- Stops a lead screw's carriage from turning, in a combat robot's lifter. It lies parallel to the screw, 23 mm from its axis.
- Datum: the rear face of an aluminium plate, 19 mm thick, with an 8.00 mm hole that holds the rod's front end.
- An aluminium strap from 101.5 to 106.3 mm has an 8.00 mm hole for the rear end. Frame tolerances shift it by up to 2 mm along the rod, which must not be squeezed endwise.
- The carriage slides on it with a lined bush, 10 mm bore and 15 mm long, its middle between 47 and 84 mm.
- Side force: 10 N m of screw torque at stall, so 435 N at the bush.
- Upward force: at stall the screw thrusts with about 3900 N against the lifter's slotted levers. With the carriage at 47 mm they lean 22.5° and push it up with 1600 N, which the screw and the rod share.
- Dust, no regular greasing.
- One a year.

The bush sets the running diameter: 9.97 mm in a 10 mm bore, over 99.5 mm of length. Both ends step down to fit the 8 mm holes.

The front end is 8.03 mm and 12 mm long, pressed into the plate up to its shoulder. The rear end is 7.9 mm and slides in the strap. Its shoulder stops 2 mm short of the strap and its tip stands 2 mm beyond, so the frame can shift without loading the rod endwise.

The weakest place is the front step. With the carriage at 47 mm, 435 N bends the pressed end with about 8.7 N m, or 170 MPa on 8 mm. C45 carries that, but not the levers' upward push as well. If the rod takes half of the push, 800 N, the two forces make 910 N, which gives 18 N m and 360 MPa; normalised C45 yields at about 340 MPa. If the rod takes all of it, 1660 N give 33 N m and 660 MPa. So the rod is of 42CrMo4, quenched and tempered, which yields at 900 MPa in this size and carries even that.

It is turned from bar against the tailstock, which keeps the long running surface straight. The pressed end follows in a collet. The bar is bought quenched and tempered and cut with carbide tools, so no heat treatment follows that could bend the rod.

The model, in build123d:

```python
"""Guide rod, of 42CrMo4, quenched and tempered: C45 would yield at the front step."""

from build123d import *

TUBE = 25.4
PLATE = 4.76
LENGTH = 834
TAIL_IN = LENGTH - TUBE
REAR_Y = 715  # rear cross member
GUIDE_D = 9.97
END_FLOAT = 2
THRUST_T = 19.05
THRUST_Y = REAR_Y - TUBE / 2 - THRUST_T
GUIDE_L = TAIL_IN - PLATE - THRUST_Y - THRUST_T - END_FLOAT  # rod and lead screw float endwise in the tail strap
GUIDE_ENDS = [[(7.4, -12), (8.03, -11.5), (8.03, 0), (GUIDE_D, 0)], [(7, GUIDE_L + 9), (7.9, GUIDE_L + 8.5), (7.9, GUIDE_L), (GUIDE_D, GUIDE_L)]]
section = [(0, GUIDE_ENDS[0][0][1]), *GUIDE_ENDS[0], *GUIDE_ENDS[1][::-1], (0, GUIDE_ENDS[1][0][1])]

with BuildPart() as part:
    with BuildSketch(Plane.XZ):
        Polygon(*[(d / 2, z) for d, z in section], align=None)
    revolve(axis=Axis.Z)

result = part.part
```
